Design the cover that forms the flat top of a robot's cabinet and, on the left, runs down as a sloping control console.

Datum: x from the middle (right positive), y from mid-length (front negative), z from the floor.
- Top plane z = 1,030. Round edge tubes, 30 mm, run along both sides with axes at x = ±335, z = 1,015.
- Cross rails at y = −200 and 478.5 support it from below. Six M4 threads there, at x = −270, 0 and 270, hold a part tray loaded with 200 N.
- Right of the console the top ends at a wall, y = −220. At the rear it ends at a panel, y = 498.5.
- The console falls at 47° from y = −301.4 to a deck at z = 817, between tubes with axes at x = −335 and −15. Leave a gap of 1.5 mm over the deck for sealant at its foot.
- Touch panel: body 187 x 113 mm, M3 on 200 x 126 mm, centre at x = −183, 135 mm up the slope. Stop button, 22 mm, at x = −48, same height.

100 a year.

Top and console are one sheet with a single bend, so there is no joint between them for coolant to find. The sheet is 1.5 mm DC01, laser-cut, bent 47° on a 1.5 mm inner radius and welded to tubes and rails.

The blank is 657 mm wide. Its edges at x = ±328.5 meet the tubes where these have fallen by the sheet's thickness, which gives a weld groove. The front right is cut away as far as x = −21.5 and y = −220, and leaves a console 307 mm wide. The slope stops 3.5 mm short of the deck's corner, which leaves 1.5 mm between its lower edge and the deck for the sealant.

The touch panel gets a 188 x 114 mm opening and four 3.4 mm holes, the stop button a 22.3 mm hole. Six 4.5 mm holes over the rails let the tray's screws pull on the rails, not on the thin sheet.

The part in CadQuery (millimetres):

```python
"""Roof."""

import math
import cadquery as cq

CLEAR = {2.5: 2.9, 3: 3.4, 4: 4.5, 5: 5.5, 6: 6.6, 8: 9, 10: 11}
SHEET, BEND_R = 1.5, 1.5
STOP_HOLE = 22.3
CAB_X = 350
CAB_Y = 500
DECK_Z = 817
ROOF_Z = 1030
EDGE_R = 15
TUBE = 40
SLOPE = 47  # of the console
SLOPE_RUN = (ROOF_Z - DECK_Z) / math.tan(math.radians(SLOPE))
EDGE_LAP = EDGE_R + 6.5  # a sheet meets an edge tube this far from the corner
INNER_Y = CAB_Y - SHEET
MID_Y = -200
END_RAIL_Y = INNER_Y - TUBE / 2
STEP_Y = MID_Y - TUBE / 2
SCREEN_AT = (-183, 135)
SCREEN_CUT = (188, 114)
SCREEN_SCREWS = (200, 126)
CONSOLE_STOP = (-48, 135)
WORK_SCREWS = [(x, y) for x in (-270, 0, 270) for y in (MID_Y, END_RAIL_Y)]

COS, SIN = math.cos(math.radians(SLOPE)), math.sin(math.radians(SLOPE))
CONSOLE = cq.Plane(origin=(0, -CAB_Y, DECK_Z), xDir=(1, 0, 0), normal=(0, -SIN, COS))  # across, up the slope, outward


def make_roof():
    left, right = EDGE_LAP - CAB_X, CAB_X - EDGE_LAP
    foot = (3.5 * COS - CAB_Y, 3.5 * SIN + DECK_Z)
    bend = (SLOPE_RUN - CAB_Y, ROOF_Z)
    inner_bend = (bend[0] + SHEET * math.tan(math.radians(SLOPE / 2)), ROOF_Z - SHEET)

    # the bent sheet
    roof = (
        cq.Workplane("YZ", origin=(left, 0, 0))
        .polyline([
            (INNER_Y, ROOF_Z),
            bend,
            foot,
            (foot[0] + SHEET * SIN, foot[1] - SHEET * COS),
            inner_bend,
            (INNER_Y, ROOF_Z - SHEET),
        ])
        .close()
        .extrude(right - left)
        .edges(cq.selectors.NearestToPointSelector((0, *bend)))
        .fillet(BEND_R + SHEET)
        .edges(cq.selectors.NearestToPointSelector((0, *inner_bend)))
        .fillet(BEND_R)
    )

    # the console covers only the left part of the front
    step = cq.Workplane("XY").box(
        CAB_X + EDGE_LAP, STEP_Y + CAB_Y, ROOF_Z + 1 - DECK_Z, centered=False
    ).translate((-EDGE_LAP, -CAB_Y, DECK_Z))

    # screen opening and its screws
    screen = (
        cq.Workplane(CONSOLE)
        .center(*SCREEN_AT)
        .box(*SCREEN_CUT, 6)
        .edges(cq.selectors.ParallelDirSelector(CONSOLE.zDir))
        .fillet(3)
    )
    screen_screws = (
        cq.Workplane(CONSOLE)
        .center(*SCREEN_AT)
        .rect(*SCREEN_SCREWS, forConstruction=True)
        .vertices()
        .circle(CLEAR[3] / 2)
        .extrude(-SHEET)
    )

    stop = cq.Workplane(CONSOLE).center(*CONSOLE_STOP).circle(STOP_HOLE / 2).extrude(-SHEET)
    work_screws = (
        cq.Workplane("XY", origin=(0, 0, ROOF_Z))
        .pushPoints(WORK_SCREWS)
        .circle(CLEAR[4] / 2)
        .extrude(-SHEET)
    )
    return roof.cut(step).cut(screen).cut(screen_screws).cut(stop).cut(work_screws)


result = make_roof()
```
